Twelve of these insulate and carry the coils of a motor's stator, so plan for 1.2 million a year. Measure u outward from the motor's axis along the tooth, v across it, and w rearward from mid-stack.

The tooth is 4.2 mm wide and 38.5 mm long in w, give or take 0.18. It is free from u 16.7 to the yoke's flat at 24.8. The part slides on from outside; the yoke, as long as the tooth, is then pressed on from the front. Teeth stand every 30°, and neighbours carry the same coil.

It holds 64 turns of wire, 0.544 mm over the enamel; 0.13 mm aramid tape is available. Two 1 mm pins, 5.5 long, take the wire's ends at u 25.3, v ±2.1. They must pass through a board lying from w 24.6 to 25.8.

Forward there is room to w -24.6, but only to -23.8 inside u 19.2. The winding runs near 115 °C, and the pins are soldered.

Slot width is scarce, so this bobbin has no side walls. Two end bars and two cheeks, nominally 0.8 mm thick, guide the wire, and aramid tape lines the open sides. A moulded side wall of 0.8 mm would take up to 0.67 x 6.45 = 4.3 mm² more from each coil side, room for about a dozen turns.

PPS-GF40 bears 115 °C and the soldering, and fills these thin sections.

The opening is 4.3 x 39.0 mm at its outer end. That leaves 0.25 mm at each end of the nominal pack, more than its tolerance. It widens inward by 0.6° for draft, and the cheeks thin toward their edges for the same reason. The outer cheek is 12.7 mm wide, just inside the 30° share of the slot.

A block behind the outer cheek stands over the yoke's end. The pins are pressed 3 mm into it, 0.02 mm tight, and stand out 2.5 mm, enough to pass the board by 0.7.

The model, in build123d:

```python
"""Bobbin."""

import functools
import math
from build123d import *

SHEET_T = 0.35
SHEETS = 110
STACK = SHEET_T * SHEETS                    # each pack is stacked to this height within half a sheet, whatever its count
TOOTH_W = 4.2
TOOTH_ROOT = 16.7
YOKE_FLAT = 24.8
BOBBIN_WALL, BOBBIN_PLAY, BOBBIN_END_PLAY, FORMER_R = 0.8, 0.05, 0.25, 0.4
BOBBIN_OUT = YOKE_FLAT - BOBBIN_PLAY
BOBBIN_END = 24
INNER_CHEEK, OUTER_CHEEK = (4.4, 22.9), (6.35, BOBBIN_END)          # half width, half length
BLOCK_OUT, BLOCK_HALF = 26.5, 3.4
PIN_D = 1
PIN_SUNK = 3
PIN_AT = (25.3, 2.1)
PRESS = 0.02
FIT_DRAFT = 0.6
UP = (Align.CENTER, Align.CENTER, Align.MIN)


def tan(degrees):
    return math.tan(math.radians(degrees))


def at_z(z):
    return Plane.XY.offset(z)


def outline(points, z):
    with BuildSketch(at_z(z)) as face:
        with BuildLine():
            Polyline(*points, close=True)
        make_face()
    return face.sketch


def former(u, grow):
    """The section that is wound on, at u along the tooth: as wide as the tooth, and longer by the bobbin's two end bars."""
    with BuildSketch(Plane.YZ.offset(u)) as section:
        RectangleRounded(TOOTH_W + 2 * (BOBBIN_PLAY + grow), STACK + 2 * (BOBBIN_END_PLAY + BOBBIN_WALL + grow), FORMER_R + grow)
    return section.sketch


def bobbin_window():
    with BuildPart() as window:
        with BuildSketch(Plane.YZ.offset(BOBBIN_OUT)):
            Rectangle(TOOTH_W + 2 * BOBBIN_PLAY, STACK + 2 * BOBBIN_END_PLAY)
        extrude(amount=TOOTH_ROOT - BOBBIN_OUT, taper=-FIT_DRAFT)
    return window.part


@functools.cache
def make_bobbin():
    """Its tooth lies along X, from the motor's axis: u is X, v is Y and w is -Z. Two cheeks and two end bars; its sides are open, for the liner, which takes far less of the slot than a wall.
    The cheeks thin toward their edges, and the window widens toward the bore, for draft."""
    with BuildPart() as bobbin:
        extrude(former(TOOTH_ROOT, 0), amount=BOBBIN_OUT - TOOTH_ROOT)
        for face, way, (half, end) in ((TOOTH_ROOT, 1, INNER_CHEEK), (BOBBIN_OUT, -1, OUTER_CHEEK)):
            middle, edge = face + way * BOBBIN_WALL, face + way * (BOBBIN_WALL - half * tan(FIT_DRAFT))
            cheek = outline([(face, -half), (face, half), (edge, half), (middle, 0), (edge, -half)], 0)
            extrude(cheek, amount=end, both=True)
        # The block for the two pins stands over the yoke's rear face
        with BuildSketch(at_z(-STACK / 2 - BOBBIN_END_PLAY)):
            with Locations(((BOBBIN_OUT + BLOCK_OUT) / 2, 0)):
                Rectangle(BLOCK_OUT - BOBBIN_OUT, 2 * BLOCK_HALF)
        extrude(amount=STACK / 2 + BOBBIN_END_PLAY - BOBBIN_END)
        with Locations((PIN_AT[0], PIN_AT[1], -BOBBIN_END), (PIN_AT[0], -PIN_AT[1], -BOBBIN_END)):
            Cylinder((PIN_D - PRESS) / 2, PIN_SUNK, align=UP, mode=Mode.SUBTRACT)
        add(bobbin_window(), mode=Mode.SUBTRACT)
    return bobbin.part


result = make_bobbin()
```
